Each end of an actuator's rod holds a steel ball in a split socket. The cap closes that socket and helps to clamp the rod.

Datum: the ball's centre; z along the rod, x away from the ball's stud (mm).

- Ball: 8 in diameter, with a flat at x 3.6 while its stud is square to the rod. It leans by up to 38°, and its round side then reaches x 4.0.
- Socket in the other half: bore 8.2, open toward +x; its parting face is at x 6.8.
- O-ring, 5 × 1.5, round the ball's crown with its middle at x 3.25. It must be squeezed, to take up play and wear.
- Rod: tube of 8, centred on x 7, starting at z 8. Two M2 screws cross it along x at z 13.5 and 20, with nuts on the other half.
- Load: up to 130 N along the rod. The ball lies in a 20° cone in the other half, which turns up to 130 × tan 20° = 47 N against the cap.
- Sixty a year.

The cap has two jobs, so it is a small block with a plunger at one end and half a rod seat at the other. The plunger is 8 mm across and reaches in to x 3.8. Lying free on the ball, the O-ring would have its middle at x √(4.75² − 3.25²) = 3.46 and stand to x 4.21, so it is squeezed by 0.41 mm against the plunger and presses on the ball. A shallow recess keeps the plunger's middle off the steel.

The parting face is at x 7.2, which leaves 0.4 mm to the other half. The screws therefore clamp the rod before the faces touch, and also pin it.

The block is 11 mm wide and 5.8 mm thick. At the first screw, 47 × 13.5 = 635 N mm bends the two cheeks beside the rod, each at least 1.5 mm wide: about 38 MPa. It is printed solid in PLA on its outer face. That stress then runs along the layers, and plunger and seat face up without support. The heel, rounded to 8 mm, leaves the bed almost flat and needs support, as do the roofs of the two counterbores.

The part in FreeCAD (millimetres):

```python
"""Rod end cap. Its plunger shuts the socket and squeezes the O-ring onto the ball, which takes up play and wear."""

import math

import FreeCAD as App
import Part
from FreeCAD import Vector

LEAD = 0.4                                  # lead-in chamfer
CLEAR = {2: 2.3, 2.5: 2.8, 3: 3.4}          # clearance holes
HEAD_ROOM = {2: 4.2, 2.5: 4.9, 3: 6.2}      # counterbores
BALL_D = 8
SPLIT = 0.2                                 # each half of a clamp stands back so far
ROD_D, ROD_X = 8, 7
ROD_START = 8
END_L, END_W, END_T, END_TOE, END_HEEL = 24, 12, 11, 5.8, 8
END_OUTER = ROD_X + END_W / 2
MOUTH_X = -2.3
PLUNGER_X = 3.8
PIN_Z = (13.5, 20)
PIN_SINK = 1
PIN_THREAD = 2
X = Vector(1, 0, 0)
Z = Vector(0, 0, 1)


def block(x, y, z):
    """A box between two values of each of x, y and z."""
    size = [abs(b - a) for a, b in (x, y, z)]
    return Part.makeBox(*size, Vector(min(x), min(y), min(z)))


def bore(shape, point, along, d, depth, lead=0):
    shape = shape.cut(Part.makeCylinder(d / 2, depth, Vector(*point), along))
    if lead:
        shape = shape.cut(Part.makeCone(d / 2 + lead, d / 2, lead, Vector(*point), along))
    return shape


def screw_hole(shape, seat, along, d, depth, above=0):
    """A clearance hole from the head's seat on, and room for the head above it."""
    shape = bore(shape, seat, along, CLEAR[d], depth)
    if above:
        shape = bore(shape, seat, along * -1, HEAD_ROOM[d], above)
    return shape


def rod_end_half(side):
    """What a rod end (side -1) and its cap (side 1) share: the outline, half the rod's seat, and the holes of the two screws that clamp them on the rod."""
    y = -END_T / 2
    heel_x, heel_z = END_OUTER - END_HEEL, END_HEEL - END_TOE
    heel_mid = END_HEEL * math.sqrt(0.5)
    toe = Vector(heel_x, y, -END_TOE)
    heel = Vector(END_OUTER, y, heel_z)
    outline = Part.Wire([
        Part.LineSegment(Vector(MOUTH_X, y, -END_TOE), toe).toShape(),
        Part.Arc(toe, Vector(heel_x + heel_mid, y, heel_z - heel_mid), heel).toShape(),
        Part.LineSegment(heel, Vector(END_OUTER, y, END_L)).toShape(),
        Part.LineSegment(Vector(END_OUTER, y, END_L), Vector(MOUTH_X, y, END_L)).toShape(),
        Part.LineSegment(Vector(MOUTH_X, y, END_L), Vector(MOUTH_X, y, -END_TOE)).toShape(),
    ])
    half = Part.Face(outline).extrude(Vector(0, END_T, 0))
    half = half.cut(block((ROD_X + side * SPLIT, ROD_X - side * END_W), (-END_T, END_T), (-END_L, END_L)))
    half = bore(half, (ROD_X, 0, END_L), Z * -1, ROD_D, END_L - ROD_START, LEAD)
    for z in PIN_Z:
        half = screw_hole(half, (END_OUTER - PIN_SINK, 0, z), X * -1, PIN_THREAD, END_W, PIN_SINK)
    return half


cap = rod_end_half(1)
plunger = Part.makeCylinder(BALL_D / 2, ROD_X + SPLIT - PLUNGER_X, Vector(PLUNGER_X, 0, 0), X)
cap = cap.fuse(plunger).removeSplitter()
cap = cap.makeChamfer(LEAD, [e for e in cap.Edges if abs(e.CenterOfMass.x - PLUNGER_X) < 0.001])
cap = bore(cap, (PLUNGER_X, 0, 0), X, BALL_D / 2, LEAD)  # clears the ball

result = cap
Part.show(result)
```
